- Under each foot of a walking toy are two of these rollers. They let the foot roll forward and lock when it is pushed back.
- Datum: the axle's axis and the roller's middle plane.
- Axle: a fixed steel pin, 2 mm across.
- Tyres: two soft sleeves, each 6.9 mm long, 9 mm outside, with a 4.75 mm bore when slack. They are to be stretched on by about a tenth.
- Pawl: a finger 1.6 mm wide, in the middle between the tyres. It pivots 7.05 mm in front of the axis and 0.3 above it, and its hook drops to 3.2 mm above the axis. It floats 0.15 mm each way.
- The foot's window is 17.3 mm wide.
- Load: at worst the toy's whole 1.9 N on one roller.
- Floor dust; no upkeep.
- 800,000 a year.

A hub that turns on bare steel in dust, with no upkeep, suggests acetal, and moulding gives hub and ratchet in one piece.

The ratchet is a 3 mm wide ring in the middle. With both floats taken up, the finger stays (3 - 1.6) / 2 - 0.3 = 0.4 mm clear of the tyres. Fourteen teeth, from 6.2 to 7.8 mm across, lock within 26 degrees, which is 2 mm at the tread. Their square faces look backward at the top, where the hook pulls on them. If the tyre grips with 0.8 x 1.9 = 1.5 N, the tooth takes 1.5 x 4.5 / 3.5 = 2 N, or about 1.7 MPa.

On each side a 5.2 mm hub, 7 mm long, stretches its tyre by 0.45 mm. The bore is 2.2 mm at its tightest and widens toward both ends, so the core pins draw out.

The roller is 17 mm long, with 0.15 mm of room at each end. The gate is on a hub's end, so its mark must be trimmed closer than that.

CAD program (CadQuery, mm):

```python
"""Roller. A hub for two tyres, with the ratchet between them; the teeth's square faces look backward at the top."""

import math
import cadquery as cq

PIN_DRAFT = 0.55
LEAD_IN = 0.3
PLAY = 0.2  # running fits in mouldings, on the diameter
ROLLER_HALF = 8.5
RATCHET_TEETH, RATCHET_D, RATCHET_ROOT_D, RATCHET_HALF, ROLLER_HUB_D = 14, 7.8, 6.2, 1.5, 5.2
RATCHET_PHASE = 98  # where the pawl catches
PIN_D = 2


def polar(radius, degrees):
    angle = math.radians(degrees)
    return radius * math.cos(angle), radius * math.sin(angle)


slope = math.tan(math.radians(PIN_DRAFT))

tooth = ((RATCHET_ROOT_D, 0), (RATCHET_D, 0), (RATCHET_D, 4))  # diameter, degrees
ratchet = (
    cq.Workplane("YZ")
    .polyline([polar(d / 2, RATCHET_PHASE + 360 * k / RATCHET_TEETH + lead) for k in range(RATCHET_TEETH) for d, lead in tooth])
    .close()
    .extrude(RATCHET_HALF, both=True)
)

hub_r = ROLLER_HUB_D / 2
tip_r = hub_r - slope * (ROLLER_HALF - RATCHET_HALF)
hub = (
    cq.Workplane("XY")
    .polyline([
        (-ROLLER_HALF, 0),
        (-ROLLER_HALF, tip_r),
        (-RATCHET_HALF, hub_r),
        (RATCHET_HALF, hub_r),
        (ROLLER_HALF, tip_r),
        (ROLLER_HALF, 0),
    ])
    .close()
    .revolve(360, (0, 0, 0), (1, 0, 0))
    .faces("<X or >X")
    .edges()
    .fillet(LEAD_IN)
)

# the bore is narrowest at one side of the ratchet and widens toward both ends
bore_r = (PIN_D + PLAY) / 2
bore = (
    cq.Workplane("XY")
    .polyline([
        (-ROLLER_HALF, 0),
        (-ROLLER_HALF, bore_r + slope * (ROLLER_HALF - RATCHET_HALF)),
        (-RATCHET_HALF, bore_r),
        (ROLLER_HALF, bore_r + slope * (ROLLER_HALF + RATCHET_HALF)),
        (ROLLER_HALF, 0),
    ])
    .close()
    .revolve(360, (0, 0, 0), (1, 0, 0))
)

result = ratchet.union(hub).cut(bore)
```
